A spring plunger keeps the fine rotation lever of an optical stage against its micrometer. Needed is the piece that closes the plunger's bore, guides its tail and backs the spring. Distances run outward from the seat in the stage's base.

- Base: M9 × 0.75 thread, 7 mm deep behind the seat, at the bottom of a 12 mm counterbore.
- Plunger: 5.9 mm across. Its tail moves between 1 and 14 mm outside the seat, with 0.5 mm of overrun each way, and must slide freely.
- Spring: 4.1 mm across, 52 mm free length, 0.81 N/mm. It bears inside the plunger, 25 mm inward of the tail.
- Spring force: 9 to 19 N over the travel.
- Nothing may reach further out than 50 mm.
- The outside is in view near laser beams and should be dull and dark.
- 500 a year, in a dry lab.

Spring force decides the depth of this cup. With its floor 17 mm outside the seat, the spring is 41 mm long at one end of the travel and 28 mm at the other, so it pushes with 0.81 × 11 = 9 N to 0.81 × 24 = 19 N.

A reamed 6 mm bore guides the plunger with 0.1 mm of play. It starts 6 mm inside the seat and runs to 15 mm outside, so at least 6.5 mm of the tail stays guided and the overrun still fits. Beyond it a 4.3 mm bore keeps the spring's end central.

The housing is turned from 6061-T6 bar, threaded and reamed, then anodised black. A relief 8 mm across and 1.5 mm long behind the thread lets the 10 mm body seat squarely. The wall there is only 1 mm, but the spring's 19 N over its 22 mm² adds less than 1 MPa.

The model, in OpenSCAD:

```openscad
// Spring housing.

$fn = 96;

eps = 0.01;

EDGE = 0.5;
HOUSING_D = 10;
HOUSING_L = 18.5;
HOUSING_THREAD = 9;
HOUSING_NOSE = 6;
HOUSING_BORE_L = 21;
HOUSING_END = 1.5;
HOUSING_RELIEF = [8, 1.5];
PLUNGER_D = 6;
SPRING_BORE = 4.3;

// Stepped hole going up from z = 0; each step is [diameter, depth].
module hole(steps) {
    for (s = steps)
        translate([0, 0, -eps])
            cylinder(d = s[0], h = s[1] + eps);
}

function reamed(d, depth) = [[d, depth], [d - 0.2, depth + 0.5]];

// A solid of revolution about z from its [diameter, z] corners.
module turned(outline) {
    rotate_extrude()
        polygon([for (c = outline) [c[0] / 2, c[1]]]);
}

// Corners of one turned diameter from z0 up to z1, with a chamfer at either end.
function land(d, z0, z1, first = 0, last = 0) = concat(
    first > 0 ? [[d - 2 * first, z0]] : [],
    [[d, z0 + first], [d, z1 - last]],
    last > 0 ? [[d - 2 * last, z1]] : []
);

module solid(outline) {
    turned(concat([[0, outline[0][1]]], outline, [[0, outline[len(outline) - 1][1]]]));
}

HOUSING_OUTLINE = concat(
    land(HOUSING_THREAD, -HOUSING_NOSE, -HOUSING_RELIEF[1], EDGE),
    land(HOUSING_RELIEF[0], -HOUSING_RELIEF[1], 0),
    land(HOUSING_D, 0, HOUSING_L, 0, 2 * EDGE)
);

module housing() {
    difference() {
        solid(HOUSING_OUTLINE);
        translate([0, 0, -HOUSING_NOSE])
            hole(concat(
                reamed(PLUNGER_D, HOUSING_BORE_L),
                [[SPRING_BORE, HOUSING_NOSE + HOUSING_L - HOUSING_END]]
            ));
    }
}

housing();
```
